Eighteen times in one robot, and so eighteen times a year, a leadscrew's end needs a bearing fixed to the face of a 6 mm plate. The screw's axis lies 4.5 mm outside that face, over a slot 19.1 mm wide; its flanged ball bearing has a 13 mm body, 5 mm long including a 1 mm flange of 15 mm diameter, and pushes with up to 260 N, flange first, toward the part. M3 threads wait in the plate 14 mm to either side of the axis, and along the screw there are 6.5 mm between the flange and a link that swings past.

Seen along the screw this is a flat shape, so I cut it by laser from 6 mm 6061-T6 plate, which fits the 6.5 mm of room, then ream the bearing's seat and drill the screw holes from the edge.

The foot is 36 mm long and 5 mm high. The axis is so close to the plate that the bearing must sink into the slot: a boss of 16 mm diameter round it reaches 3.5 mm below the face. That leaves 1.5 mm of wall round the seat, which is 12.99 mm for a light press.

The flange lies against the face, so thrust goes straight into the plate and doesn't depend on the press fit. 260 N at 4.5 mm tries to tip the foot. With 3 mm from the screws to its edge, each M3 takes about 195 N, well within its preload. The 3.4 mm holes leave 1.3 mm on each side in the 6 mm thickness.

CAD program (CadQuery, mm):

```python
"""Screw support."""

import cadquery as cq

PLATE = 6
CLEAR = {3: 3.4, 4: 4.5, 5: 5.5, 6: 6.6, 10: 10.5}  # clearance holes, ISO 273
SCREW_BEARING = (6, 8.2, 13, 5)
SCREW_SEAT = SCREW_BEARING[2] - 0.01
SCREW_PROUD = 4.5  # the leadscrew's axis, outside the plate's face
SUPPORT_SCREWS = 14
SUPPORT_HALF = 18
SUPPORT_FOOT = 5
SUPPORT_BOSS = 8

boss = cq.Workplane("XY").center(0, SCREW_PROUD).circle(SUPPORT_BOSS).extrude(PLATE / 2, both=True)
seat = cq.Workplane("XY").center(0, SCREW_PROUD).circle(SCREW_SEAT / 2).extrude(PLATE, both=True)
bores = (
    cq.Workplane("XZ")
    .pushPoints([(-SUPPORT_SCREWS, 0), (SUPPORT_SCREWS, 0)])
    .circle(CLEAR[3] / 2)
    .extrude(-SUPPORT_FOOT)
)

support = (
    cq.Workplane("XY")
    .box(2 * SUPPORT_HALF, SUPPORT_FOOT, PLATE, centered=(True, False, True))
    .union(boss)
    .cut(seat)
    .cut(bores)
)

result = support
```
